In a desktop robot arm this fork straddles a servo joint and carries the next link. From the joint's axis and the fork's middle plane, a 20 mm servo disc with four M3 threads on a 14 mm circle and a 5.6 mm screw head at its centre has its face 26 mm to one side, while a 3 × 8 × 4 mm ball bearing (outside diameter 8 mm, minus up to 0.008) sits on the same axis with the inner side of its flange 28 mm to the other side; the parts between them sweep a radius of 42 mm, and the next bracket bolts on square to the arm, 50 to 60 mm from the axis, with four M3 screws on a 14 mm circle whose ends stand up to 6 mm high inside. The disc turns it with up to 1.1 N m, the bearing may push with 23 N along the arm, pupils must fit the bearing by hand, and 24,000 a year are needed.

A disc face at 26 mm and a flange seat at 28 mm fit a U of 2 mm sheet, 52 mm wide inside. It is stamped from 6061-T4, folded twice and aged to T6.

The back of the web is 52 mm from the axis. Over the longest screw end 44 mm remain, so the swept parts clear by 2 mm.

The bearing's 23 N stresses the web most at its middle, 27 mm away, where 10.6 mm of width is left: 620 / 7.07 = 88 MPa, about a third of T6's yield.

Both legs have the same 8 mm bore and four holes, so the fork fits either way round. One bore clears the disc's centre screw and the other seats the bearing. They are reamed H7 in line, with a 0.3 mm lead-in, and plugged during anodising so that the bearing still goes in by hand. Legs are 25 mm wide with round ends. Legs and web have two further M3 clearance holes each.

CAD program (CadQuery, mm):

```python
"""Long U. The origin is the middle of the web's back; the joint's axis runs along y at z = 52."""

import cadquery as cq

SHEET = 2
BORE = 8
SCREW_CIRCLE = 14
CLEAR = 3.2
LEAD_IN = 0.3
FORK_SPAN, FORK_WIDTH = 52, 25
FORK_LEG = 52  # back of the web to the joint's axis
FORK_LEG_HOLES = (15.5, 33.5)
FORK_WEB_HOLE = 18.6
THROUGH = 100
PATTERN = [(SCREW_CIRCLE / 2, 0), (0, SCREW_CIRCLE / 2), (-SCREW_CIRCLE / 2, 0), (0, -SCREW_CIRCLE / 2)]


def joint_pattern(plane, centre, bore=BORE):
    """A bore and four screw holes at the centre."""
    x, y = centre
    return (
        cq.Workplane(plane)
        .pushPoints([centre])
        .circle(bore / 2)
        .pushPoints([(x + dx, y + dy) for dx, dy in PATTERN])
        .circle(CLEAR / 2)
    )


def folded_block(length, width, height, radius):
    """A block on the xy plane, with its two lower edges along x rounded."""
    return (
        cq.Workplane("XY")
        .box(length, width, height, centered=(True, True, False))
        .edges("|X and <Z")
        .fillet(radius)
    )


fork = folded_block(FORK_WIDTH, FORK_SPAN + 2 * SHEET, FORK_LEG + FORK_WIDTH, 2 * SHEET).cut(
    folded_block(2 * FORK_WIDTH, FORK_SPAN, FORK_LEG + FORK_WIDTH, SHEET).translate((0, 0, SHEET))
)

# legs; either bore seats an F693ZZ bearing
legs = cq.Workplane("XZ").slot2D(2 * FORK_LEG + FORK_WIDTH, FORK_WIDTH, 90).extrude(THROUGH, both=True)
leg_holes = (
    joint_pattern("XZ", (0, FORK_LEG))
    .pushPoints([(0, z) for z in FORK_LEG_HOLES])
    .circle(CLEAR / 2)
    .extrude(THROUGH, both=True)
)
web_holes = (
    joint_pattern("XY", (0, 0))
    .pushPoints([(0, -FORK_WEB_HOLE), (0, FORK_WEB_HOLE)])
    .circle(CLEAR / 2)
    .extrude(SHEET)
)
fork = fork.intersect(legs).cut(leg_holes).cut(web_holes)

fork = (
    fork.faces("<Y or >Y")
    .edges("%CIRCLE")
    .filter(lambda edge: abs(edge.radius() - BORE / 2) < 0.01)
    .chamfer(LEAD_IN)
)

result = fork
```
